In an AC contactor, this half of the magnet stays still and draws an armature onto itself against 11.3 N of springs, without chatter, and must release it when the voltage goes. Measured from the centre of its back, the armature's poles meet it at 17.3: a centre pole 9 wide and outer poles from 12.5 to 18 off the axis, all 11 deep. The coil's bobbin starts at 5.5, with a bore of 9.4 x 11.4 and cheeks 24 wide, and brings 0.14 mWb of peak flux at 50 Hz; a copper ring, 1.5 thick with bars 1.2 wide round a window of 11.2 x 3.0, must sit round part of each outer pole, below its face, and the base holds the core between ribs 36.2 apart. Yearly need: 200,000.

Alternating flux would heat a solid core, so 0.5 mm sheets of electrical steel are stamped, stacked to 11 mm and riveted. The E shape follows the armature's poles. Its centre leg carries 0.14 x 10⁻³ / (9 x 11 x 10⁻⁶) = 1.4 T; each 5.5 mm outer leg takes half the flux.

The outer poles are ground to meet the armature. The centre pole is 0.15 mm shorter, and this lasting gap keeps remanence from holding the armature.

Each outer pole has a slot 1.4 mm wide and 2.4 mm deep, which takes the ring's inner bar with 0.1 mm play per side and leaves 2.8 mm of pole inside the ring. The ring then lies 0.9 mm below the face. A notch 0.3 mm deep in the outer edge lets the ring be staked. Three 2 mm rivets sit 3 mm from the back, clear of the coil.

The part in CadQuery (millimetres):

```python
"""Fixed core. The centre pole is ground short against remanence; the outer poles are slotted and notched for the shading rings."""

import cadquery as cq

BOTH = (1, -1)
CORE_Y = 18
STACK = 11
YOKE, LEG, CENTRE_LEG, CENTRE_GAP = 5.5, 11.8, 9, 0.15
RIVET_D, RIVET_X, RIVET_Y = 2, 3, 13.5
RING_T, RING_WEB, RING_SLOT, SHADED = 1.5, 1.2, 2.4, 2.8
RING_PLAY, RING_DENT = 0.1, 0.4
CORE_RIVETS = [(RIVET_X, RIVET_Y), (RIVET_X, 0), (RIVET_X, -RIVET_Y)]


def e_stack(rivets, centre_gap):
    """A stack of E laminations with its back on the y axis and its legs along x."""
    window = CORE_Y - YOKE - CENTRE_LEG / 2
    return (
        cq.Workplane("XY")
        .box(YOKE + LEG, 2 * CORE_Y, STACK, centered=(False, True, True))
        .pushPoints([(YOKE + LEG / 2, s * (CENTRE_LEG + window) / 2) for s in BOTH])
        .rect(LEG, window)
        .cutThruAll()
        .pushPoints([(YOKE + LEG, 0)])
        .rect(2 * centre_gap, CENTRE_LEG)
        .cutThruAll()
        .pushPoints(rivets)
        .circle(RIVET_D / 2)
        .cutThruAll()
    )


core = (
    e_stack(CORE_RIVETS, CENTRE_GAP)
    .pushPoints([(YOKE + LEG, s * (CORE_Y - SHADED - RING_WEB / 2 - RING_PLAY)) for s in BOTH])
    .rect(2 * RING_SLOT, RING_WEB + 2 * RING_PLAY)
    .cutThruAll()
    .pushPoints([(YOKE + LEG - RING_SLOT + RING_T / 2, s * CORE_Y) for s in BOTH])
    .rect(RING_T, 2 * (RING_DENT - RING_PLAY))
    .cutThruAll()
)

result = core
```
